Second step of a small servo's gear train: this pinion turns with an aluminium wheel and drives the next one.
- Runs on a fixed, hardened Ø2.0 mm pin at up to 5,400 rpm, greased.
- Axial room on the pin: 3.3 mm, from a bush's face (height 0) to the gear above.
- The aluminium wheel, bore 3.5 mm and 1.0 mm thick, sits at the lower end and must turn with it at 39 mN m, also when warm.
- It drives a hardened 48-tooth wheel, module 0.3, 20°, profile shift -0.4, at 9 mm centres. That wheel's face spans heights 1.4 to 3.0 mm. Total backlash 0.04 mm, shared equally.
- The bore's play shows up as free play at the servo's arm, so it must stay true.
- 20,000 a year.

Centres of 9 mm and 48 teeth leave twelve for the pinion. Twelve standard teeth would be undercut, so they are shifted out by 0.4.

The teeth carry 39 mN m at 1.8 mm radius, about 22 N. Case-hardening would suit the flanks better, but it moves a bore this small, and the bore is the bearing. I cut the pinion from 42CrMo4 bar already quenched and tempered to 32 HRC, and ream the bore to 2.03 mm, which stays as reamed. The flanks are then the part to watch at stall.

The gear is hobbed over its full 3.2 mm, leaving 0.1 mm of end play. The lowest millimetre is then turned down to 3.54 mm. What remains of the teeth there bites into the wheel's 3.5 mm bore, so no key is needed. Between bore and tooth roots there is still 0.5 mm of steel.

The model, in build123d:

```python
"""First pinion. Of quenched and tempered bar, 32 HRC, so that its bore stays as it is reamed."""

from math import acos, cos, pi, radians, sin, tan
from build123d import *

MESH_2 = (0.3, 12, 48, 0.4, 0.02, 0.02)
ALLOY_GRIP = 0.04                               # the first pinion's turned stub bites into its light-alloy wheel
LEAD_IN, EDGE = 0.3, 0.15                       # length of a lead-in and of a broken edge
FLARE = LEAD_IN * tan(radians(30))
WHEEL_1_T, PINION_1_L, PINION_1_BORE, STUB_1_D = 1.0, 3.2, 2.03, 3.5


def polar(r, angle):
    return r * cos(angle), r * sin(angle)


def tip_d(module, teeth, shift, _thinning=0):
    return module * (teeth + 2 + 2 * shift)


def pinion_of(mesh):
    """Module, teeth, shift and the pinion's share of the backlash."""
    module, teeth, _, shift, thinning, _ = mesh
    return module, teeth, shift, thinning


def toothed(module, teeth, shift, thinning, pressure=20, outside=None, root=None, every=1):
    """Outline of involute teeth, one of them centred on +x; each tooth, or one in every few, is thinned."""
    alpha = radians(pressure)
    base_r = module * teeth / 2 * cos(alpha)
    root_r = (root or module * (teeth - 2.5 + 2 * shift)) / 2
    tip_r = (outside or tip_d(module, teeth, shift)) / 2
    start_r = max(base_r, root_r)

    def half_angle(r):
        roll = acos(base_r / r)
        return (pi / 2 + 2 * shift * tan(alpha)) / teeth + tan(alpha) - alpha - tan(roll) + roll

    flank = [(r, half_angle(r)) for r in (start_r + (tip_r - start_r) * f for f in (0, 0.15, 0.4, 0.7, 1))]
    if root_r < base_r - 0.01:
        flank.insert(0, (root_r, flank[0][1]))

    def side(k, way):
        less = thinning / (module * teeth) if k % every == 0 else 0
        return [Vector(polar(r, k * pitch + way * (h - less))) for r, h in flank]

    pitch, edges = 2 * pi / teeth, []
    for k in range(teeth):
        rising, falling = side(k, -1), side(k, 1)[::-1]
        edges += [Edge.make_spline(rising), Edge.make_three_point_arc(rising[-1], polar(tip_r, k * pitch), falling[0]),
                  Edge.make_spline(falling), Edge.make_three_point_arc(falling[-1], polar(flank[0][0], (k + 0.5) * pitch), side(k + 1, -1)[0])]
    return Face(Wire(edges))


def turned(profile):
    """A body of revolution about z from (radius, z) corners."""
    with BuildPart() as body:
        with BuildSketch(Plane.XZ):
            Polygon(*profile, align=None)
        revolve(axis=Axis.Z)
    return body.part


def bore_cut(d, length):
    """A through bore with a lead-in at each end."""
    return turned([(0, 0), (d / 2 + FLARE, 0), (d / 2, LEAD_IN), (d / 2, length - LEAD_IN), (d / 2 + FLARE, length), (0, length)])


def stub_cut(d, length):
    """Turns a pinion's teeth down at z = 0 to a toothed stub, which is pressed into the wheel's bore."""
    return turned([(d / 2 - 0.1, 0), (d, 0), (d, length), (d / 2, length), (d / 2, EDGE)])


mesh = MESH_2
length = PINION_1_L
stub_d = STUB_1_D + ALLOY_GRIP
stub_l = WHEEL_1_T
bore = PINION_1_BORE

with BuildPart() as gear:
    extrude(toothed(*pinion_of(mesh)), amount=length, dir=(0, 0, 1))
    add(stub_cut(stub_d, stub_l), mode=Mode.SUBTRACT)
    add(bore_cut(bore, length), mode=Mode.SUBTRACT)

result = gear.part
```
